Ahead of each end of a rail-mounted truck, something has to sweep scale and steel dust off the rail before the wheels reach it. The rail head is 50 mm wide with upright flanks and 2 mm corner chamfers. From the rail's top and middle, the truck's steel end plate clears the rail by 3 mm and has two M4 threads at x = ±36, 10 mm up. A steel keeper, clearing the rail by 4 mm, clamps the sweeper to that plate; sleeves 6 mm in diameter and 5 mm long around the screws set the gap. Nothing may stand higher than 23 mm above the rail, where a buffer lands. Some trucks drift up to 1 mm sideways. The rail carries traces of oil, and 240 pieces are needed a year.

A flexible lip that stands oil points to NBR rubber, laser-cut from 6 mm sheet, so no mould is needed.

The piece is an upturned U, 92 mm wide and 36 mm high. Its inner edge is cut 0.5 mm inside the rail's outline, so it presses on the top and both flanks. The legs reach 15 mm down the flanks, and the upper edge ends 21 mm above the rail, under the buffer.

Plate and keeper hold the rubber to within 3 and 4 mm of the rail, so the free lip is short and stiff. The two 6.2 mm holes take the sleeves, which stop the squeeze at 1 mm in 6, or 17%.

Two limits remain. The rail's corner chamfers are not fully swept, and on a truck that drifts more than 0.5 mm one flank lip lifts off while the top lip goes on working.

The part in build123d (millimetres):

```python
"""Wiper. Its lip presses on the rail's head. x = 0 is the rail's middle; z = 0 is the truck's underside, 37 mm below the rail's top."""

from build123d import *

RAIL_H = 107
RAIL_HEAD = 50
BED_H = 60
TRUCK_Z = 130
RAIL_TOP = BED_H + RAIL_H - TRUCK_Z
WIPER_T = 6
WIPER_SCREWS = [(-36, 47), (36, 47)]
X = Vector(1, 0, 0)
Y = Vector(0, 1, 0)
CUT = Mode.SUBTRACT


def outline(corners):
    """A sketch through (x, y) or (x, y, corner radius)."""
    with BuildSketch() as sketch:
        Polygon(*[c[:2] for c in corners], align=None)
        for x, y, radius in (c for c in corners if len(c) == 3):
            fillet(sketch.vertices().sort_by_distance((x, y))[0], radius)
    return sketch.sketch


def mirrored(half):
    """The corners of a section that is symmetric about x = 0, from those of its right half."""
    return [*half, *[(-c[0], *c[1:]) for c in reversed(half)]]


def push(sketch, axis, span, mode=Mode.ADD):
    """Extrudes a sketch along X (drawn in y, z), Y (drawn in x, z) or Z, over span."""
    plane = Plane.YZ if axis == X else Plane.XZ if axis == Y else Plane.XY
    extrude(Pos(axis * span[0]) * plane.location * sketch, amount=span[1] - span[0], dir=axis, mode=mode)


def facing(points, way):
    """A place at each point, with its z axis along way."""
    return [Plane(origin=p, z_dir=way).location for p in points]


def boss(d, points, way, length, mode=Mode.ADD):
    with Locations(*facing(points, way)):
        Cylinder(d / 2, length, align=(Align.CENTER, Align.CENTER, Align.MIN), mode=mode)


def holes(d, points, way, depth):
    """Holes that start at the points. A tapped hole is drawn at its thread's diameter."""
    boss(d, points, way, depth, CUT)


def at_y(points, y):
    return [(x, y, z) for x, z in points]


def wiper_plate(gap, thickness, hole):
    lip = RAIL_HEAD / 2 + gap
    push(outline(mirrored([(lip, RAIL_TOP + gap), (lip, 22), (46, 22, 3), (46, 58, 3)])), Y, (0, thickness))
    holes(hole, at_y(WIPER_SCREWS, 0), Y, thickness)


with BuildPart() as wiper:
    wiper_plate(-0.5, WIPER_T, 6.2)

result = wiper.part
```
